A sideboard drawer hangs by a groove in each side. This part fills that groove and carries the drawer as it slides.

Datum: the case's front face, the post's inner face, the drawer's mid-height.

- The front post is wood, 64 mm deep. Its pocket is 5 mm deep and 16.2 high, and runs from 12 mm behind the front to the post's rear edge, with 4 mm corner radii in front.
- Behind the post, a wooden runner 28 mm high continues the pocket's floor to 343 mm. The rear frame begins at 344 mm.
- The drawer's side is 1.5 mm from the post. Its groove is 7 mm deep and spans 9 mm below to 8 mm above mid-height; its upper wall must bear.
- Fully out and loaded, the drawer presses about 70 N down at the front end and 30 N up about 130 mm behind the case's front.
- A drawer may be offered up 1.5 mm low or aside.
- Dry running; 2400 a year.

Dry running suggests polyethylene: HDPE slides on wood without wax and is sold as strip that can be sawn and drilled.

The strip is 16 mm high, so the groove has 1 mm of play below. It is 12.5 mm thick: 5 mm in the pocket, 1.5 across the gap and 6 in the drawer's groove, 1 mm short of its floor. Its length of 330 mm starts 1 mm behind the pocket's end and reaches the end of the runner.

The nose is tapered by 3 mm above, below and on the running side. This picks up a drawer that is 1.5 mm out of place. It also clears the pocket's rounded corners, which a square end would foul.

Four 4 mm screws, 90 mm apart, hold it. The first goes into the post, close to the 70 N load, and the others into the runner. Their heads are sunk 0.5 mm below the running face, so the drawer never touches steel.

The model, in FreeCAD:

```python
"""Glide. Y = 0 lies 168 mm behind the case's front face; X = 0 is the post's inner face and Z = 0 the drawer's mid-height."""

import FreeCAD as App
import Part
from FreeCAD import Vector

DEPTH = 400
ROOM = 0.5
OVERHANG = 32
FRONT = OVERHANG - DEPTH / 2
BACK = DEPTH / 2
FRAME_D = 64
REAR_T = 24
INNER_FRONT = FRONT + FRAME_D
INNER_BACK = BACK - REAR_T
HOUSING = 5
GAP = 1.5
FRONT_T = 18
BORDER_T = 6
LOCK = FRONT_T / 3  # lock joint: a side hooks between the front's lap and its tongue
SHUT_Y = FRONT + BORDER_T + FRONT_T
GLIDE_H, GLIDE_GROOVE, GLIDE_PLAY, GLIDE_NOSE = 16, 7, 1, 3  # depth, play and the nose's lead-in
GLIDE_REACH = GAP + GLIDE_GROOVE - GLIDE_PLAY
RUNNER_Y, GLIDE_TIP = (INNER_FRONT, INNER_BACK - GLIDE_PLAY), SHUT_Y - 2 * LOCK + GLIDE_PLAY
GLIDE_PITCH = 90
GLIDE_SCREWS = [FRONT + FRAME_D / 2 + i * GLIDE_PITCH for i in range(4)]  # the first goes into the post
STRIP_SCREW = (4, 25)
CLEAR = {3: 3.5, 4: 4.5}


width = HOUSING + GLIDE_REACH
glide = Part.makeBox(width, RUNNER_Y[1] - GLIDE_TIP, GLIDE_H, Vector(-HOUSING, GLIDE_TIP, -GLIDE_H / 2))

# lead-in on the front end, except along the housed edge
nose = [
    e
    for e in glide.Edges
    if e.CenterOfMass.y < GLIDE_TIP + 0.01 and e.CenterOfMass.x > -HOUSING + 0.01
]
glide = glide.makeChamfer(GLIDE_NOSE, nose)

# countersunk screw holes, heads on the +X face
head_r = STRIP_SCREW[0] + ROOM
inward = Vector(-1, 0, 0)
holes = []
for y in GLIDE_SCREWS:
    top = Vector(GLIDE_REACH, y, 0)
    holes.append(Part.makeCylinder(CLEAR[STRIP_SCREW[0]] / 2, width, top, inward))
    holes.append(Part.makeCone(head_r, 0, head_r, top, inward))  # 90 degrees
glide = glide.cut(holes).removeSplitter()

result = glide
Part.show(result)
```
